A robot joint's driver board needs a rear cover that survives knocks and can be taken off without cutting or unsoldering the cable. Levels run rearward from the flat seat, which is 106 mm across. A round rim of 86.8 mm stands 3 mm up from the seat. Four M3 screws on a 100 mm circle hold cover and drive together. The 86 mm board's back lies at 4.6 mm, and its components need 11 mm of room behind it. The cable, 8 mm thick, leaves radially with its centre at 10.1 mm. It has its plugs on already, and a split rubber grommet 11.1 mm wide round it, which must be held shut. The product takes ten, so 3,000 are made a year.

A closed hole would have to pass the cable's plug. I open the notch to the rim instead, so the cap slides on over a cable that is already plugged in. The notch is 11 mm wide and 15.1 mm deep; it squeezes the 11.1 mm grommet shut.

The rest is a round cup, turned from 6061 with the notch milled afterwards. A moulded cap would be cheaper, but this one has to survive knocks. Its 87 mm bore centres on the rim with 0.2 mm of play. The side wall is 3 mm and the floor 1.4 mm, thickened to 2.2 mm over the middle 56 mm by a low crown. The floor's inside lies at 15.6 mm, which gives the components their 11 mm. The flange is 3 mm thick, and the 93 mm dome leaves the M3 heads 0.75 mm of room beside it.

The part in CadQuery (millimetres):

```python
"""Hip cap. Its notch is open to the rim, so that it goes on over a lead that is plugged in.
z = 0 is the drive's mounting face, at its other end: the cap's flat seat lies at z = -65, and rearward is toward -z."""

import cadquery as cq

BOARD = 1.6
d, dome, crown, board = 106, 93, 58, 86
cap_hole, cap_pcd = 3.4, 100
headroom, lead, grip = 11, 8, 1

shield_end = -65
board_at = shield_end - 3
back = board_at - BOARD - headroom - 1.4
lead_at = board_at - BOARD - headroom / 2
notch_end = lead_at - lead / 2 - grip
notch_half = lead / 2 + 1.5

rim, floor = shield_end - 3, back + 1.4
bore = board + 1

cap = (
    cq.Workplane("XZ")
    .polyline([
        (0, floor),
        (bore / 2, floor),
        (bore / 2, shield_end - 0.3),
        (bore / 2 + 0.3, shield_end),
        (d / 2 - 0.3, shield_end),
        (d / 2, shield_end - 0.3),
        (d / 2, rim + 0.3),
        (d / 2 - 0.3, rim),
        (dome / 2, rim),
        (dome / 2, back + 1.5),
        (dome / 2 - 1.5, back),
        (crown / 2, back),
        (crown / 2 - 1, back - 0.8),
        (0, back - 0.8),
    ])
    .close()
    .revolve(360, (0, 0, 0), (0, 1, 0))
)

cap_holes = (
    cq.Workplane("XY", origin=(0, 0, rim))
    .polarArray(cap_pcd / 2, 45, 360, 4)
    .circle(cap_hole / 2)
    .extrude(3)
)

notch = (
    cq.Workplane("XY", origin=(0, 0, notch_end))
    .box(d, 2 * notch_half, shield_end - notch_end, centered=(False, True, False))
)

result = cap.cut(cap_holes).cut(notch)
```
